Two side plates form each track frame of a small robot, and this part keeps them 48 mm apart at the tie bolts. There are five bolts a frame and two frames, which makes 1,000 pieces a year.

An M4 bolt runs through the plates and through this part; the plates have 4.5 mm holes. Allow 3 kN of clamp force. Wheels, idler and track move close by, so stay within a 20 mm circle round the bolt. Mud and water reach it, and nobody will service it.

All spacers in a frame must share one length, or the plates bow when the bolts are tightened. A plain turned tube, 48 long, does that with two faced ends.

The bore is 4.5, the same as the plate holes. It is long for its width, so it is drilled from both ends. The outside is 9.5, close to a stock bar size, and stays well inside the permitted circle.

With 0.3 mm broken off the outer edges, about 46 mm² remains at each end. The bolt's 3 kN gives 65 MPa there, far below the yield of 6061-T6 aluminium. Steel would add weight and rust for no gain. Black anodising protects it from wet grit.

The part in CadQuery (millimetres):

```python
"""Frame spacer."""

import cadquery as cq

CLEAR = {3: 3.4, 4: 4.5, 5: 5.5, 6: 6.6, 8: 9}  # ISO 273 medium holes
EDGE_BREAK = 0.3
FRAME_GAP = 48
FRAME_SPACER = (9.5, CLEAR[4], FRAME_GAP)


def plain_ring(outside, bore, length):
    """A turned distance ring with broken outer edges."""
    return (
        cq.Workplane("XY")
        .circle(outside / 2)
        .extrude(length)
        .edges("%CIRCLE")
        .chamfer(EDGE_BREAK)
        .faces(">Z")
        .workplane()
        .hole(bore)
    )


result = plain_ring(*FRAME_SPACER)
```
